Design the sheet leaf of a glazed cabinet door. Two doors close one doorway without a post between them, and I want one piece for both hands; 40 a year.

From the pivot axis, the fixed post's edge is 15 mm to one side and the line where the doors meet is 525 mm to the other. The height between lower washer and header is 1,026 mm, and the door needs a little play in it. It turns on 9.7 mm sleeves at top and bottom, 9 mm behind its outer face.

A welded frame of tubes, 15 mm deep, lies against the back of the sheet and takes the loads of stay and lock. At each pivot a 4 mm plate is welded in behind the flange, and turns on the sleeve with it. A clear pane of 406 x 846 mm is clamped behind the leaf and needs at least 25 mm of support all round. The flush pull has a body of 20.4 x 67.4 mm and two M3 screws 82 mm apart. Users pull with up to 150 N.

One piece for both hands means that it must work upside down, so window and pull sit at mid-height and the pivot holes are alike at both ends.

The leaf is 535.5 x 1,023 mm, folded from 1.5 mm DC01. That leaves 3 mm at the post, 3 mm between the two doors, and 3 mm of play in height. Flanges 18 mm deep hide the tube frame, whose back lies at 16.5 mm.

The window is 336 x 776 mm, so the pane is supported over 35 mm; its corners have a 30 mm radius. The pull's opening, 21 x 68 mm, lies 36.5 mm from the free edge, for a long lever.

The 10 mm pivot holes go through both flanges and the plates behind them. They are drilled in line only after tubes and plates are welded in, since welding would shift them; 0.3 mm of play remains on the sleeves. Powder coating comes last, with the pivot holes plugged: a coat of 0.08 mm on their walls would take 0.16 mm of that play.

The model, in CadQuery:

```python
"""Chamber door, from the middle of its outer face; y runs inward, z up. Pivots at its -x edge, about x = -255.75, y = 9; the pull sits by the other."""

import cadquery as cq

CLEAR = {3: 3.4, 4: 4.5, 5: 5.5, 6: 6.6, 8: 9, 10: 11}
WIDTH = 1900
SILL_Z = 825
HEAD_Z = 1851
CORNER = 110
SHEET = 1.5
SEAM, DOOR_GAP = 1, 3
DOOR_DEPTH = 18
PIVOT_X = 12
PIVOT_Y = 9
PIVOT_HOLE = 10
DOOR_FLOAT = 3
FRONT_X = WIDTH / 2 - CORNER
MULLION_X = -255
MULLION_W = 30
EDGE = FRONT_X - SEAM
HEADER_X0 = MULLION_X + MULLION_W / 2 + SEAM
HEADER_MIDDLE = (HEADER_X0 + EDGE) / 2
DOOR_W = (HEADER_MIDDLE - DOOR_GAP / 2) - (HEADER_X0 - SEAM + DOOR_GAP)
DOOR_H = HEAD_Z - DOOR_FLOAT - SILL_Z
WINDOW_W, WINDOW_H, WINDOW_R = 336, 776, 30
PULL_IN = 36.5
PULL_CUT = (21, 68)
PULL_SCREWS = 82


def pan(w, h, t, depth):
    """A sheet in the XZ plane with flanges of this depth toward +y, and relieved corners."""
    relief = 2 * t + 1
    across = (
        cq.Workplane("XY")
        .box(w, depth, h - 2 * relief, centered=(True, False, True))
        .edges("|Z and <Y").fillet(2 * t)
        .faces(">Y or >Z or <Z").shell(-t)
    )
    upright = (
        cq.Workplane("XY")
        .box(w - 2 * relief, depth, h, centered=(True, False, True))
        .edges("|X and <Y").fillet(2 * t)
        .faces(">Y or >X or <X").shell(-t)
    )
    return across.union(upright)


def opening(w, h, r, x=0):
    """Cutter for a round-cornered opening through a sheet that lies in the XZ plane."""
    return (
        cq.Workplane("XY")
        .box(w, SHEET, h, centered=(True, False, True))
        .edges("|Y").fillet(r)
        .translate((x, 0, 0))
    )


x = DOOR_W / 2 - PULL_IN

screw_holes = (
    cq.Workplane("XZ")
    .pushPoints([(x, -PULL_SCREWS / 2), (x, PULL_SCREWS / 2)])
    .circle(CLEAR[3] / 2)
    .extrude(-SHEET)
)
pivot_holes = (
    cq.Workplane("XY", origin=(PIVOT_X - DOOR_W / 2, PIVOT_Y, -DOOR_H / 2))
    .circle(PIVOT_HOLE / 2)
    .extrude(DOOR_H)
)

leaf = (
    pan(DOOR_W, DOOR_H, SHEET, DOOR_DEPTH)
    .cut(opening(WINDOW_W, WINDOW_H, WINDOW_R))
    .cut(opening(*PULL_CUT, 2, x))
    .cut(screw_holes)
    .cut(pivot_holes)
)

result = leaf
```
